Bolted to a machine, this end piece carries a servo motor's front bearing and its 12 N·m. Distances run rearward from the mounting face. The machine has a Ø95 bore for a 5 mm pilot and four M8 bolts at 45° on a 130 mm circle. The motor body starts at 12 mm, with a Ø102 bore open for 7 mm. The bearing (Ø52 × 15) lies from 6 to 21 mm and takes 830 N radially; a Ø65 ring with three M3 screws on 58.5 mm must clamp its outer race, since the seat gets warm. A shaft seal, Ø40 × 7, lies from −4 to 3 mm. Four M5 screws at (29, 48) mm and its quarter turns, with heads Ø8.5 × 5, bear at 5.5 mm. Coil ends start at 19.5 mm and leave Ø66 free inside them. It is hosed down; 20,000 are needed yearly.

The bolt corners are solid and 12 mm thick. Pressure casting would leave pores there, so the part is gravity die cast in A356 with risers on the corners, heat treated and turned. Behind the pilot the back is cored to a 4 mm web with six ribs between the bearing hub and the spigot. Three of the ribs run into the bosses for the M3 threads.

The bearing seat is Ø51.99, slightly tight when cold. The hub ends at 20.8 mm, so the race stands 0.2 mm proud and the ring clamps the race, not the hub. Hub end, seat and spigot are turned in one chucking to keep them true. The Ø101.97 spigot carries an O-ring groove 1.2 mm deep for 1.5 mm cord. The M5 heads sink into Ø9.5 counterbores 5.5 mm deep, half a millimetre below the mounting face.

The part in build123d (millimetres):

```python
"""Front flange."""

from math import cos, radians, sin, tan
from build123d import *

FRAME, FRAME_R, FLANGE_T = 111, 8, 12
BOLT_CIRCLE, BOLT_HOLE = 130, 9
PILOT_D, PILOT_H, PILOT_RIM = 95, 5, 4
BOSS_D, BOSS_Z, RECESS_Z = 60, -4, -2
TIE_X = 29
TIE_Y = 48
TIE_HOLE = 5.5
TIE_BORE = 9.5
TIE_SEAT = 5.5
DRAFT, CORE_DRAFT = 1, 2.5  # degrees by which the casting's sides lean, outside and in the cored back
WEB, RIB_W, CHAMBER_R = 4, 3.5, 48.2
BORE = 102
SPIGOT_L = 7
SPIGOT_PLAY = 0.03
LEAD_IN = 0.5
GROOVE_W = 2
GROOVE_DEPTH = 1.2
GROOVE_LAND = 1.5
FRONT_BEARING = (25, 52, 15, 33.6)
BEARING_FIT = 0.01  # the seat (M6) is this much smaller than the bearing
FRONT_SEAT_D = FRONT_BEARING[1] - BEARING_FIT
SEAL_D = 40
SEAL_W = 7
LIP_D = 38
FRONT_SEAT_Z = 6
FRONT_HUB_D = 61
ABUTMENT_D = 45
FRONT_SHOULDER_Z = FRONT_SEAT_Z + FRONT_BEARING[2]
RETAINER_D = 65
RETAINER_CIRCLE = 58.5
RETAINER_THREAD = 8.5
FRONT_HUB_Z = FRONT_SHOULDER_Z - 0.2  # the outer ring stands proud, so that the retainer clamps it


def polar(r, angle):
    return r * cos(radians(angle)), r * sin(radians(angle))


def slope(depth, angle):
    return depth * tan(radians(angle))


def four_ways(points):
    """The points, and their copies at each quarter turn."""
    return [(x * c - y * s, x * s + y * c, *rest) for c, s in ((1, 0), (0, 1), (-1, 0), (0, -1)) for x, y, *rest in points]


BOLTS = four_ways([polar(BOLT_CIRCLE / 2, 45)])
TIES = four_ways([(TIE_X, TIE_Y)])
RETAINER_SCREWS = [polar(RETAINER_CIRCLE / 2, a) for a in (0, 120, 240)]


def outline(points):
    """A polygon through (u, v); a third number rounds that corner."""
    with BuildSketch() as sketch:
        Polygon(*[p[:2] for p in points], align=None)
        for u, v, radius in (p for p in points if len(p) == 3):
            fillet(sketch.vertices().sort_by_distance((u, v, 0))[0], radius)
    return sketch.sketch


def section(points):
    """Half section through (r, z), to revolve about the axis."""
    return Plane.XZ * outline(points)


def spigot(bore, z, way, length=SPIGOT_L):
    """(r, z) from the root of a spigot over its O-ring groove to its chamfered tip."""
    r, floor, far = (bore - SPIGOT_PLAY) / 2, bore / 2 - GROOVE_DEPTH, length - GROOVE_LAND
    steps = [(r, 0), (r, far - GROOVE_W), (floor, far - GROOVE_W), (floor, far), (r, far), (r, length - LEAD_IN), (r - LEAD_IN, length)]
    return [(radius, z + way * s) for radius, s in steps]


def bays(hub_d, rib_angles, depth):
    """What is cored out of an end shield between its ribs, below z = 0."""
    with BuildPart() as cored:
        with BuildSketch() as plan:
            Circle(CHAMBER_R)
            Circle(hub_d / 2, mode=Mode.SUBTRACT)
            for angle in rib_angles:
                Rectangle(BORE, RIB_W, angle, align=(Align.MIN, Align.CENTER), mode=Mode.SUBTRACT)
            fillet(plan.vertices(), 2)
        extrude(amount=-depth, taper=CORE_DRAFT)
        fillet(cored.edges().group_by(Axis.Z)[0], 1)
    return cored.part


def drilled_depth(pitch, depth):
    """Full-diameter depth of the core hole under a blind thread."""
    return depth + 2 * pitch


def tapped_hole(size, pitch, depth):
    """A blind tapped hole with its drill point, going down from z = 0."""
    core, drilled = (size - pitch) / 2, drilled_depth(pitch, depth)
    with BuildPart() as hole:
        revolve(section([(0, 0), (size / 2, 0), (size / 2, -depth), (core, -depth), (core, -drilled), (0, -drilled - slope(core, 20))]), Axis.Z)
    return hole.part


tip, flare, floor = FLANGE_T + SPIGOT_L, slope(SPIGOT_L, CORE_DRAFT), RECESS_Z + WEB
seat, hub, rim = FRONT_SEAT_D / 2, FRONT_HUB_D / 2, PILOT_D / 2 - PILOT_RIM
with BuildPart() as flange:
    with BuildSketch(Plane.XY.offset(FLANGE_T)):
        RectangleRounded(FRAME, FRAME, FRAME_R)
    extrude(amount=-FLANGE_T, taper=DRAFT)
    # Pilot ring, recess and seal boss
    revolve(section([(0, 0), (0, BOSS_Z), (BOSS_D / 2, BOSS_Z, 0.5), (BOSS_D / 2 + 0.2, RECESS_Z, 0.8), (rim - 0.2, RECESS_Z, 0.8), (rim, -PILOT_H),
                     (PILOT_D / 2 - LEAD_IN, -PILOT_H), (PILOT_D / 2, LEAD_IN - PILOT_H), (PILOT_D / 2, 0)]), Axis.Z)
    # Ribbed back, whose floor rises behind the pilot's root, spigot, bearing hub and screw bosses
    with Locations((0, 0, FLANGE_T)):
        add(bays(FRONT_HUB_D, range(0, 360, 60), FLANGE_T - floor), mode=Mode.SUBTRACT)
    revolve(section([(rim - 2, floor - 1), (BORE / 2, floor - 1), (BORE / 2, floor + 5)]), Axis.Z)
    revolve(section([(CHAMBER_R, FLANGE_T), *spigot(BORE, FLANGE_T, 1), (CHAMBER_R + flare, tip)]), Axis.Z)
    with BuildSketch(Plane.XY.offset(FLANGE_T)):
        Circle(hub)
    extrude(amount=FRONT_HUB_Z - FLANGE_T, taper=CORE_DRAFT)
    with BuildSketch(Plane.XY.offset(floor)):
        with Locations(*RETAINER_SCREWS):
            Circle((RETAINER_D - RETAINER_CIRCLE) / 2 + slope(FRONT_HUB_Z - floor, CORE_DRAFT))
    extrude(amount=FRONT_HUB_Z - floor, taper=CORE_DRAFT)
    # Seal bore, bearing seat and the retainer's threads
    revolve(section([(0, BOSS_Z), (SEAL_D / 2 + 1, BOSS_Z), (SEAL_D / 2, BOSS_Z + 1), (SEAL_D / 2, BOSS_Z + SEAL_W), (LIP_D / 2, BOSS_Z + SEAL_W),
                     (LIP_D / 2, FRONT_SEAT_Z - LEAD_IN), (ABUTMENT_D / 2, FRONT_SEAT_Z - LEAD_IN), (ABUTMENT_D / 2, FRONT_SEAT_Z), (seat, FRONT_SEAT_Z),
                     (seat, FRONT_HUB_Z - LEAD_IN), (seat + LEAD_IN, FRONT_HUB_Z), (0, FRONT_HUB_Z)]), Axis.Z, mode=Mode.SUBTRACT)
    with Locations(*[(x, y, FRONT_HUB_Z) for x, y in RETAINER_SCREWS]):
        add(tapped_hole(3, 0.5, RETAINER_THREAD), mode=Mode.SUBTRACT)
    with Locations(Rot(180, 0, 0)):
        with Locations(*BOLTS):
            Hole(BOLT_HOLE / 2)
        with Locations(*[(x, -y) for x, y in TIES]):
            CounterBoreHole(TIE_HOLE / 2, TIE_BORE / 2, TIE_SEAT)

result = flange.part
```
